This part carries the fast, hollow input shaft of the gear set in a robot's elbow. Measure everything rearward from the back face of the gear set's fixed ring, against which the part is clamped.

- Casting: a bore of 135 mm, which ends at 15. Behind it there is room of 136 mm diameter. The ring has twelve M5 clearance holes on a 122 mm circle.
- Shaft: a seal land of 75 mm up to a shoulder at 10, then 70 mm in diameter. The pulley's hub closes the stack at 32.
- On the shaft: two bearings 70 x 90 x 10, with a 2 mm spacer between their inner rings, and a lip seal 75 x 90 x 8 in front of them.
- Grease comes from a hole in the top of the casting, at 7, and must reach the gear set in front of the seal.

The belt pulls with about 300 N, 8 mm behind the rear bearing, at up to 2,500 rpm. Quantity: 300 a year.

Everything here is concentric, so one turned piece of 6061 does it, and it adds little weight to the elbow.

A flange 14 mm thick fits the 135 mm bore with 0.03 mm of play and centres the shaft on the gear set. The twelve screws pass through it. Behind it the body shrinks to 102 mm, which clears the screw heads and leaves a 6 mm wall round the bearings. The part ends at 32, level with the rear bearing.

The seats are 89.96 mm, a light press for the outer rings. A rib 2 mm wide and 86 mm in bore stands between them, equal to the spacer between the inner rings, so both bearings are placed without being forced against each other. The seal shares the front seat.

Grease must get past the seal. A 4 mm hole runs in from the top and meets a 5 mm hole that leads forward at 49.5 mm radius, outside the seal's seat. It opens into a 1 mm deep recess in the front face. The flange's rim and front face are bedded in liquid gasket, kept clear of the hole and the recess. Without it, grease would creep through the 0.03 mm of play and along the screws to the belt. The twelve screw heads get it underneath too, because grease can also reach their holes from the far side of the ring. The gasket has to cure before grease is pressed in.

CAD program (FreeCAD, mm):

```python
"""J4 input housing.

z = 0 is the front face of the gear set's fixed ring, 13 in front of the brief's datum. z runs forward, and the top of the casting lies toward -y.
"""

import math
import FreeCAD as App
import Part
from FreeCAD import Vector

LEAD = 0.5  # lead-in chamfers
CLEARANCE = {3: 3.4, 4: 4.5, 5: 5.5, 6: 6.6, 8: 9, 10: 11, 12: 13.5, 16: 18}  # ISO 273, medium, but 0.5 wider for M16
DRILL_POINT = 140
JOBBER_POINT = 118
SNUG = 0.02
SLIDE = 0.03
REDUCER_J4 = {"od": 135, "flange": 13, "pcd": 122, "count": 12, "m": 5, "input": 70, "input_end": 47}
GENERATOR_SHOULDER = 23
GENERATOR_BEARING = (REDUCER_J4["input"], 90, 10)
J4_SEAT_X = -138
J4_GREASE, J4_PASSAGE, J4_PASSAGE_R = [(-118, 76), (-142, 86)], 4, 49.5  # place along the elbow, counted rearward as J4_SEAT_X is (there z = 0), and radius of the plugs on top: in behind the gear set, out in front of it


def polar(r, angle):
    return (r * math.cos(math.radians(angle)), r * math.sin(math.radians(angle)))


def ring(pcd, count):
    """A bolt circle; its holes straddle the x axis."""
    return [polar(pcd / 2, 180 / count + 360 * k / count) for k in range(count)]


def turned(profile):
    """A revolve of (radius, level) corners."""
    corners = [Vector(r, 0, z) for r, z in profile]
    face = Part.Face(Part.makePolygon(corners + corners[:1]))
    return face.revolve(Vector(0, 0, 0), Vector(0, 0, 1), 360)


def drilled(mouth, way, d, depth, tip):
    """A blind hole with its drill point, depth at full size; the cutter starts 1 in front of the mouth."""
    r = d / 2
    bore = Part.makeCylinder(r, depth + 1, mouth - way, way)
    point = Part.makeCone(r, 0, r / math.tan(math.radians(tip / 2)), mouth + way * depth, way)
    return bore.fuse(point)


INPUT_FLANGE_T = 14  # its rim, its front face and the screw heads are bedded in liquid gasket, which has no shape here


def chamfered(profile):
    corners = []
    for before, (r, z, *size), after in zip(profile[-1:] + profile, profile, profile[1:] + profile[:1]):
        steps = [Vector(p[0] - r, p[1] - z, 0).normalize() * size[0] for p in (before, after)] if size else [Vector()]
        corners += [(round(r + step.x, 3), round(z + step.y, 3)) for step in steps]
    return corners


GENERATOR_BEARINGS_Z = (-GENERATOR_SHOULDER - GENERATOR_BEARING[2], 2 - REDUCER_J4["input_end"])
INPUT_FACE, INPUT_REAR = -REDUCER_J4["flange"], GENERATOR_BEARINGS_Z[1]
INPUT_SEAT_R, INPUT_PILOT_R = GENERATOR_BEARING[1] / 2 - SNUG, (REDUCER_J4["od"] - SLIDE) / 2
INPUT_HOUSING = chamfered([(INPUT_SEAT_R, INPUT_REAR, LEAD), (51, INPUT_REAR, 1), (51, INPUT_FACE - INPUT_FLANGE_T), (INPUT_PILOT_R, INPUT_FACE - INPUT_FLANGE_T, LEAD),
                           (INPUT_PILOT_R, INPUT_FACE, LEAD), (53, INPUT_FACE, 0.3), (53, INPUT_FACE - 1), (INPUT_SEAT_R, INPUT_FACE - 1, LEAD),
                           (INPUT_SEAT_R, GENERATOR_BEARINGS_Z[0]), (43, GENERATOR_BEARINGS_Z[0]), (43, INPUT_REAR + GENERATOR_BEARING[2]),
                           (INPUT_SEAT_R, INPUT_REAR + GENERATOR_BEARING[2])])
J4_PASSAGE_Z = J4_SEAT_X - J4_GREASE[0][0]

housing = turned(INPUT_HOUSING)

# Screws
for x, y in ring(REDUCER_J4["pcd"], REDUCER_J4["count"]):
    housing = housing.cut(Part.makeCylinder(CLEARANCE[REDUCER_J4["m"]] / 2, INPUT_FLANGE_T + 1.5, Vector(x, y, INPUT_FACE + 1), Vector(0, 0, -1)))

# Grease passage from the inlet
housing = housing.cut(drilled(Vector(0, -INPUT_PILOT_R, J4_PASSAGE_Z), Vector(0, 1, 0), J4_PASSAGE, INPUT_PILOT_R - J4_PASSAGE_R, DRILL_POINT))

# Grease passage to the gear set
housing = housing.cut(drilled(Vector(0, -J4_PASSAGE_R, INPUT_FACE - 1), Vector(0, 0, -1), J4_PASSAGE + 1, INPUT_FACE - J4_PASSAGE_Z + 1.5, JOBBER_POINT))

result = housing
Part.show(result)
```
